The edge insulation at each end of a transformer coil, a wound strip 12 mm high, has to be bound to the winding beside it so that it can't spring outward. The two share an outer face: a rectangle of 191 x 306 mm with 54 mm corners, which encircles a core leg where every closed turn picks up 3.75 V. Neighbouring coils are 14 mm apart, and at least 8 mm of that must stay open for air and insulation; the first bare tap loop begins 39 mm from the coil's lower end, the surface may reach 165 °C, and 1,800 are needed a year.

A metal strap would be the simplest binding, but closed round the leg it would be a shorted turn. I wind on glass tape instead, pulled tight by hand over the finished coil; the varnish that soaks the whole coil then locks it. Glass keeps its strength at 165 °C.

The band is 30 mm high. Of this, 12 mm covers the edge strip and 18 mm grips the winding, so it bridges the joint with the larger part on firm ground. It ends almost 9 mm short of the first tap loop, which stays free for its lug.

It is 0.5 mm thick. Two neighbouring coils lose 1 mm between them, and 13 mm of air remains.

CAD program (build123d, mm):

```python
"""End band. Glass tape that binds the collar and the end turns of the outer layer."""

from build123d import *

LEG_W = 85
STACK = 138
DUCT = 10
TUBE_T = 2
BARRIER_T = 1
WEDGE_T = 3
TUBE_PLAY, TUBE_CORNER = 2, 3
SECONDARY_BUILD = 18
PRIMARY_BUILD = 20
TUBE_IN = (LEG_W / 2 + TUBE_PLAY, STACK / 2 + WEDGE_T)
COIL_FLAT = TUBE_IN[0] - TUBE_CORNER
TUBE_OUT = (TUBE_IN[0] + TUBE_T, TUBE_IN[1] + TUBE_T)
SECONDARY_IN = (TUBE_OUT[0], TUBE_OUT[1] + DUCT)
SECONDARY_OUT = (SECONDARY_IN[0] + SECONDARY_BUILD, SECONDARY_IN[1] + SECONDARY_BUILD + DUCT)
BARRIER_IN = (SECONDARY_OUT[0] + DUCT, SECONDARY_OUT[1] + DUCT)
PRIMARY_IN = (BARRIER_IN[0] + BARRIER_T, BARRIER_IN[1] + BARRIER_T)
PRIMARY_OUT = (PRIMARY_IN[0] + PRIMARY_BUILD, PRIMARY_IN[1] + PRIMARY_BUILD + DUCT)
BAND_H, BAND_T = 30, 0.5
BAND_OUT = (PRIMARY_OUT[0] + BAND_T, PRIMARY_OUT[1] + BAND_T)


def coil_ring(inner, outer):
    """Plan of the room between two contours of the coil."""
    with BuildSketch() as plan:
        RectangleRounded(2 * outer[0], 2 * outer[1], outer[0] - COIL_FLAT)
        RectangleRounded(2 * inner[0], 2 * inner[1], inner[0] - COIL_FLAT, mode=Mode.SUBTRACT)
    return plan.sketch


plan = coil_ring(PRIMARY_OUT, BAND_OUT)
height = BAND_H

with BuildPart() as part:
    extrude(plan, height)

result = part.part
```
